The feed shaft of a drilling machine carries a scale ring that shows the drilling depth. We need the fixed mark that it is read against.

Datum is the flat side of the cast-iron head. The ring is 70 mm in diameter, and its near face stands 7.2 mm out from that side. End play lets the ring come 0.2 mm nearer, until its collar meets the head's boss round the shaft, 7 mm out. Its marks are grooves 0.9 mm wide that start at this face, 2.6 mm apart round the edge. Level with the ring's edge, 35 mm from the shaft's axis, the head has a reamed hole of 5 mm, 7 mm deep.

The mark must come close to the ring without touching it. No load, some oil and chips. 2,000 a year.

With marks 2.6 mm apart, the reading is only as good as the point, so I make a small pin with a sharp cone. At 7 mm out of the head it would leave 0.2 mm to the ring. The ring's end play can take up all of that, so the point could touch it. It therefore stands 6.7 mm out, which leaves 0.5 mm, and 0.3 mm with the ring at its nearest. Over its last 4 mm it tapers to 0.6 mm, narrower than a groove.

The shank is 4.95 mm and, at that height, goes 6 mm into the 7 mm hole. The hole's spare depth takes surplus adhesive, and the pin can be set to the right height before the glue cures. A 1 mm lead at its inner end helps it in. A press fit would need blows on the point; the price of gluing is that a hard knock can loosen the pin.

It is turned from 6 mm free-cutting steel bar and zinc plated against the oil and damp.

The part in FreeCAD (millimetres):

```python
"""Depth pointer."""

import FreeCAD as App
import Part
from FreeCAD import Vector

PLAY = 0.05
HEAD_W = 76
BOSS_X = 45
POINTER_D = 5
POINTER_DEEP = 6
RING_GAP = 0.3  # left with the scale ring at its nearest

tip = BOSS_X - HEAD_W / 2 - RING_GAP
profile = Part.makePolygon([
    Vector(0, 0, -POINTER_DEEP),
    Vector((POINTER_D - 1) / 2, 0, -POINTER_DEEP),
    Vector((POINTER_D - PLAY) / 2, 0, 1 - POINTER_DEEP),
    Vector((POINTER_D - PLAY) / 2, 0, tip - 4),
    Vector(0.6 / 2, 0, tip),
    Vector(0, 0, tip),
    Vector(0, 0, -POINTER_DEEP),
])
pointer = Part.Face(profile).revolve(Vector(0, 0, 0), Vector(0, 0, 1), 360)

result = pointer
Part.show(result)
```
